Top plate for the welded box that guides two sliding load arms across an AGV's end. Datum: vehicle middle, x across, y endward.

Box walls: y = 1115–1127, 1245–1257 (closed in by this plate) and 1375–1387. Side plates run inward along x = ±488; the −x one passes under the roof from y = 1048 to 1257. A corner brace under the roof has its outer face from (488, 1066) to (452, 1115). Each arm's load carrier, 68 wide, stands up through the roof and slides in to x = 288 at y = 1186, and to x = −288 at y = 1316.

Covers screw on and hide the carriers' ways. M10: (±438, 1073). M8: (237, 1186), (−237, 1316). M6: (±172, 1314), (±280, 1121), (−473, 1076), (±97, 1124), (±120, 1335), (±184, 1378).

An arm's tail, 80 × 116, presses up with 28 kN between walls 118 apart, 165 to 245 from the middle in x when the arm is fully out. Two lugs near the centreline push the inner edge endward with about 145 kN. Four more, welded to the same edge and reaching out to x = ±212.5, pull it inward. The body bends by up to 15 kN m, roof in tension. Twenty yearly.

This is a flat, welded plate with an irregular outline, so I laser-cut it from 10 mm S355. The arm's tail sets the thickness: 28 kN over a 118 mm span. The round notch, 22 mm from the tail, and an M8 hole leave about 153 mm of plate to carry it, which gives some 160 MPa, under half the yield strength.

Two open notches, 72 mm wide, let the carriers in with 2 mm on each side. The outer one ends at x = −286. The one nearer the vehicle's middle cuts into the tension path, so it ends in a 90 mm circle, which reaches x = 267, instead of square corners. The cover hides it.

The inner edge stays straight at y = 1115 between x = ±225, where the six lugs push and pull. From there it slopes into two tongues that run along the side plates to y = 760, only 10 mm wide at the tip. They act as the plates' flanges and let the tension fade out gradually.

The middle wall cannot be reached once the roof is on. Five slots, 70 × 10 mm, let it be welded from above. The covers' threads are tapped straight into the plate.

The part in build123d (millimetres):

```python
"""Box roof."""

from build123d import *

PLATE = 12
BODY_X = 500
INSIDE_X = BODY_X - PLATE
LEDGE_Y = 1048
BOX_Y, SLOT = 1115, 118
INNER_Y = BOX_Y + PLATE + SLOT / 2
DIVIDER_Y = BOX_Y + PLATE + SLOT
OUTER_Y = INNER_Y + SLOT + PLATE
FACE_Y = OUTER_Y + SLOT / 2 + PLATE
ROOF_T = 10
NOTCH_X, NOTCH_W = 286, 72
RELIEF_X, RELIEF_D = NOTCH_X + 26, 90  # the roof is in tension at its inner notch, which therefore ends round under the pocket cover
EAR_X, EAR_Y = 410, 1050
TONGUE_Y = 760
GUSSET_X = 225
TONGUE_TIP = 10
BRACE = [(INSIDE_X, 1066), (452, BOX_Y)]
INNER_MOUTH = [(430, FACE_Y), (435, 1256), (366, INNER_Y + NOTCH_W / 2), (NOTCH_X, INNER_Y + NOTCH_W / 2), (NOTCH_X, INNER_Y - NOTCH_W / 2), (361, INNER_Y - NOTCH_W / 2), *BRACE[::-1], (INSIDE_X, EAR_Y)]
OUTER_MOUTH = [(-BODY_X, EAR_Y), (-BODY_X, 1257), (-443, 1257), (-374, OUTER_Y - NOTCH_W / 2), (-NOTCH_X, OUTER_Y - NOTCH_W / 2), (-NOTCH_X, OUTER_Y + NOTCH_W / 2), (-340, OUTER_Y + NOTCH_W / 2), (-400, 1364), (-418, FACE_Y)]
POCKET_SCREWS = [(237, INNER_Y), (-237, OUTER_Y)]
POCKET_SMALL_SCREWS = [(s * x, y) for s in (1, -1) for x, y in ((172, 1314), (280, 1121))] + [(-473, 1076)]
POCKET_DOME_SCREWS = [(438, 1073), (-438, 1073)]
COVER_SCREWS = [(s * x, y) for s in (1, -1) for x, y in ((97, 1124), (120, 1335))]
END_COVER_SCREWS = [(184, 1378), (-184, 1378)]
PLUG_WELD_X = (-340, -220, 0, 220, 340)  # slots through which the roof is welded to the divider
CUT = Mode.SUBTRACT


def outline(*corners, mode=Mode.ADD):
    Polygon(*corners, align=None, mode=mode)


def through(d, points):
    with Locations(*points):
        Hole(d / 2)


def tapped(thread, points):
    through(thread, points)


tongue = [(INSIDE_X, TONGUE_Y), (INSIDE_X - TONGUE_TIP, TONGUE_Y), (EAR_X, 900), (GUSSET_X, BOX_Y)]
with BuildPart() as p:
    with BuildSketch():
        outline(*INNER_MOUTH[:-1], *tongue, *((-x, y) for x, y in tongue[::-1]), (-INSIDE_X, LEDGE_Y), (-BODY_X, LEDGE_Y), *OUTER_MOUTH[1:])
        with Locations(*((x, DIVIDER_Y + PLATE / 2) for x in PLUG_WELD_X)):
            SlotOverall(70, ROOF_T, mode=CUT)
        with Locations((RELIEF_X, INNER_Y)):
            Circle(RELIEF_D / 2, mode=CUT)
    extrude(amount=ROOF_T)
    tapped(10, POCKET_DOME_SCREWS)
    tapped(8, POCKET_SCREWS)
    tapped(6, POCKET_SMALL_SCREWS + COVER_SCREWS + END_COVER_SCREWS)

result = p.part
```
